- Closes the cell bay in the back of a toddler's talking toy; 100,000 a year.
- Datum: x from the middle, y rearward from the body's seam, z from the floor (mm).
- Opening: 48.1 wide, z 109.0 to 168.0; a round-ended extension 13.6 wide runs to z 186.8, with finger room. The back round it is curved, and the door lies flush.
- Below the opening, two pockets at x ±11, each 7.5 wide and 4.4 deep, run under the body's wall, whose inner face is at y 34.9.
- A captured M2.5 nut sits at x 0, z 175, behind a seat at y 27.8. A recess in the seat round the screw, 6 across and 0.7 deep, has room for a retaining washer 5.5 x 0.5.
- Three AA cells, up to 14.5 across, lie upright 14.8 apart, axes at y 21.8.
- A child must not open it; a parent needs one screwdriver. The screw may not become a loose part.
- It must hold 70 g of cells in an 850 mm fall.

Two hooks and one screw hold the door. The hooks, 6.6 wide and 1.6 thick, reach about 2.3 under the body's wall. The door tips in on them and then swings shut, so a single screw at the far end is enough.

That screw passes a post 8.4 across that stands on the seat at y 27.8, so tightening it doesn't bend the skin. Its head lies in a well 5.6 wide. A retaining washer on the thread behind is too wide for the 2.9 hole, which keeps the screw on the door.

Two ribs across the inside stop at y 29.15, just clear of the fattest cell. In a fall they catch the cells before these leave their contacts.

It is moulded in ABS with a 2 mm skin, parted along the curved edge. The gate is at the hooks, where the body hides its mark.

CAD program (CadQuery, mm):

```python
"""Battery door."""

import math
import cadquery as cq

LEFT, RIGHT = 1, -1  # the robot's own, along x
WALL = 2
RIB = 1.4
DRAFT = 0.6
REACH = 45  # bosses and ribs are drawn this far, then trimmed inside the wall
CLEAR = 2.9
WELL = 5.6
TORSO = [(0, 232), (13, 229), (24, 221), (33, 208), (38, 198), (47.5, 177), (53, 156), (56, 132), (58.5, 110), (55.5, 96.5), (47, 87.5), (33, 83), (0, 81.5)]
TORSO_CROWN = 128
TORSO_DEPTH = (37, 0.08, 3.4, 2.3)
DOOR = (47.6, 58.4)
DOOR_Z = 138.5
DOOR_CORNER = 1.8
DOOR_TAB = 13
DOOR_SCREW_Z = 175
DOOR_SEAT = 27.8
TONGUE_X, TONGUE_W, TONGUE_L, TONGUE_Y = 11, 7, 2.6, (33.2, 34.8)  # the door's lower tabs
CELL_D = 14.3
CELL_Y = 21.8
BAY = (44.6, 55.2)
DOOR_RIB_Z = 14


def level(y):
    """The plane at that depth; its x and y are the product's x and z, and it faces the front."""
    return cq.Location(cq.Plane.named("XZ", (0, y, 0)))


def loop(points):
    return cq.Wire.assembleEdges([cq.Edge.makeSpline(points, periodic=True, parameters=list(range(len(points) + 1)))])


def contour(half, inset=0, count=48, first=5):
    """Even points round a symmetric outline, moved inward by inset."""
    curve = cq.Edge.makeSpline([cq.Vector(x, z) for x, z in half] + [cq.Vector(-x, z) for x, z in half[-2:0:-1]], periodic=True)
    return [curve.positionAt(t) + curve.tangentAt(t).cross(cq.Vector(0, 0, 1)) * inset for t in ((first + k) % count / count for k in range(count))]


def pillow(half, crown, depth, lean, face, edge, inset):
    """Half of a cushion shape: its outline shrinks toward the crown as it rises from the seam."""
    rim = contour(half, inset)
    heights = (0, 0.15, 0.3, 0.45, 0.6, 0.72, 0.82, 0.9, 0.95, 0.98, 0.995, 0.9995)
    across, high = 50, 35
    profile = cq.Edge.makeSpline([cq.Vector(across * (1 - 0.02 * h) * (1 - h**edge) ** (1 / face), high * h) for h in heights] + [cq.Vector(1.5, high)])
    sections = []
    for k in range(18):
        point = profile.positionAt(k / 17)
        s, h = point.x / across, point.y / high
        sections.append(loop([cq.Vector(p.x * s, h * (depth - inset - lean * (p.y - crown) * s), crown + (p.y - crown) * s) for p in rim]))
    return cq.Solid.makeLoft(sections)


def torso(inset=0):
    return pillow(TORSO, TORSO_CROWN, *TORSO_DEPTH, inset)


def drafted(rim, y0, y1, grow=0, draft=DRAFT):
    """The outline, grown by grow, at y0, widening by the draft as it runs to y1."""
    more = abs(y1 - y0) * math.tan(math.radians(draft))
    return cq.Solid.makeLoft([(rim.offset2D(g)[0] if g else rim).moved(level(y)) for y, g in ((y0, grow), (y1, grow + more))], True)


def pin(x, z, d, y0, y1, draft=0):
    """A round plug along y, d across at y0, widening by the draft."""
    base, along = cq.Vector(x, y0, z), cq.Vector(0, 1, 0)
    if draft:
        return cq.Solid.makeCone(d / 2, d / 2 + (y1 - y0) * math.tan(math.radians(draft)), y1 - y0, base, along)
    return cq.Solid.makeCylinder(d / 2, y1 - y0, base, along)


def patch(x, z, w, h, r=0):
    """A rectangle round (x, z), its corners rounded by r."""
    outline = cq.Workplane("XY").center(x, z).rect(w, h).val()
    return outline.fillet2D(r, outline.Vertices()) if r else outline


def door_outline():
    side, low, top = DOOR[0] / 2, DOOR_Z - DOOR[1] / 2, DOOR_Z + DOOR[1] / 2
    tab, r = DOOR_TAB / 2, DOOR_CORNER
    return (
        cq.Workplane("XY")
        .moveTo(tab, top)
        .lineTo(tab, DOOR_SCREW_Z)
        .tangentArcPoint((-DOOR_TAB, 0))
        .lineTo(-tab, top)
        .lineTo(-side + r, top)
        .tangentArcPoint((-r, -r))
        .lineTo(-side, low + r)
        .tangentArcPoint((r, -r))
        .lineTo(side - r, low)
        .tangentArcPoint((r, r))
        .lineTo(side, top - r)
        .tangentArcPoint((-r, r))
        .close()
        .val()
    )


def make_battery_door():
    low = DOOR_Z - DOOR[1] / 2
    fittings = cq.Workplane(obj=pin(0, DOOR_SCREW_Z, WELL + 2 * RIB, DOOR_SEAT, REACH, DRAFT))
    for way in (-1, 1):  # hold the cells down
        fittings = fittings.union(drafted(patch(0, DOOR_Z + way * DOOR_RIB_Z, BAY[0] - 4, 1.1), CELL_Y + CELL_D / 2 + 0.2, REACH))
    for s in (LEFT, RIGHT):
        fittings = fittings.union(drafted(patch(s * TONGUE_X, low + 2.05, TONGUE_W, 3.9), TONGUE_Y[0] + 0.2, REACH))
    fittings = fittings.intersect(cq.Workplane(obj=torso(WALL / 2)))
    for s in (LEFT, RIGHT):
        fittings = fittings.union(drafted(patch(s * TONGUE_X, low + (3.4 - TONGUE_L) / 2, TONGUE_W - 0.4, 3.4 + TONGUE_L, 0.8), *TONGUE_Y))
    return (
        cq.Workplane(obj=drafted(door_outline(), 25, REACH, -0.1, -DRAFT))
        .intersect(cq.Workplane(obj=torso()))
        .cut(cq.Workplane(obj=torso(WALL)))
        .union(fittings)
        .cut(cq.Workplane(obj=pin(0, DOOR_SCREW_Z, WELL, DOOR_SEAT + WALL, REACH, 1)))
        .cut(cq.Workplane(obj=pin(0, DOOR_SCREW_Z, CLEAR, DOOR_SEAT - 1, DOOR_SEAT + WALL + 1)))
    )


result = make_battery_door()
```
